Below the worm of a gearbox, an opening in the housing's underside has to be closed against oil. Heights are upwards from that underside, in mm.

The opening is a recess of Ø70, 8 deep, with a bore of Ø47 going on upwards from it, its mouth chamfered 1 mm. Four M4 threads, 9 deep, lie on a Ø58 circle in the recess floor. A bearing fills the bore from 19 upwards. It slides as the worm warms and must never be pressed from below. The worm's end reaches down to 13 and turns, with a circlip up to 25 across just under the bearing.

Warm oil reaches 0.3 bar at most. The gearbox may be mounted on its underside, so nothing may stand out. Quantity: 1,500 a year.

At 0.3 bar the oil presses on the 47 mm bore with only about 52 N, so sealing and clearance decide the shape. I turn the cap from 6061 bar and drill it for the four M4 screws.

The plate is 69 mm across and 7.5 mm thick, so it ends 0.5 mm inside the underside. The screw heads sit in counterbores 4.5 mm deep, with 3 mm of metal under them.

A 10.5 mm spigot, 46.96 mm across, enters the bore and carries an O-ring in a groove. It stops 0.5 mm short of the bearing, which stays free to move. A 36 mm pocket in the spigot gives room to the worm's end and its circlip.

The part in CadQuery (millimetres):

```python
"""End cap, on the bore's axis. Z points up, with z = 0 lying 75 mm above the housing's underside."""

import cadquery as cq

EDGE = 0.5  # lead-in and broken edge
ROOT = 0.5  # radius
SLIP = 0.02  # play of a spigot, off the shaft
CLEARANCE = {4: 4.5, 5: 5.5, 6: 6.6}
COUNTERBORE = {4: (8, 4.5), 5: (9.5, 5.5), 6: (11, 6.5)}
GLAND_DEPTH = 1.5
GLAND_WIDTH = 2.8
FLOATING_BEARING = (17, 47, 14)  # 6303, in the oil
CAP_D = 69
CAP_SEAT = -67
CAP_THICKNESS = 7.5
CAP_SPIGOT = 10.5
CAP_POCKET = 36
CAP_SCREW = 4
CAP_CIRCLE = 58
CAP_SCREWS = 4

CAP_BOTTOM, CAP_TOP = CAP_SEAT - CAP_THICKNESS, CAP_SEAT + CAP_SPIGOT
CAP_GLAND = CAP_SEAT + 2.5

cap_r = CAP_D / 2
spigot_r = FLOATING_BEARING[1] / 2 - SLIP
pocket_r = CAP_POCKET / 2

# Half the section of the turned shape, with its chamfers and radii
cap = (
    cq.Workplane("XZ")
    .moveTo(0, CAP_BOTTOM)
    .lineTo(cap_r - EDGE, CAP_BOTTOM)
    .lineTo(cap_r, CAP_BOTTOM + EDGE)
    .lineTo(cap_r, CAP_SEAT - EDGE)
    .lineTo(cap_r - EDGE, CAP_SEAT)
    .lineTo(spigot_r + ROOT, CAP_SEAT)
    .tangentArcPoint((-ROOT, ROOT), relative=True)
    .lineTo(spigot_r, CAP_TOP - 1)
    .lineTo(spigot_r - 1, CAP_TOP)
    .lineTo(pocket_r + EDGE, CAP_TOP)
    .lineTo(pocket_r, CAP_TOP - EDGE)
    .lineTo(pocket_r, CAP_SEAT)
    .lineTo(0, CAP_SEAT)
    .close()
    .revolve(360, (0, 0, 0), (0, 1, 0))
)

# Gland groove around the spigot
groove = (
    cq.Workplane("XY", origin=(0, 0, CAP_GLAND))
    .circle(cap_r)
    .circle(FLOATING_BEARING[1] / 2 - GLAND_DEPTH)
    .extrude(GLAND_WIDTH)
)
cap = cap.cut(groove)

# Screw holes, counterbored from below
result = (
    cap.faces("<Z")
    .workplane(origin=(0, 0, CAP_BOTTOM))
    .polarArray(CAP_CIRCLE / 2, 45, 360, CAP_SCREWS)
    .cboreHole(CLEARANCE[CAP_SCREW], *COUNTERBORE[CAP_SCREW], CAP_THICKNESS)
)
```
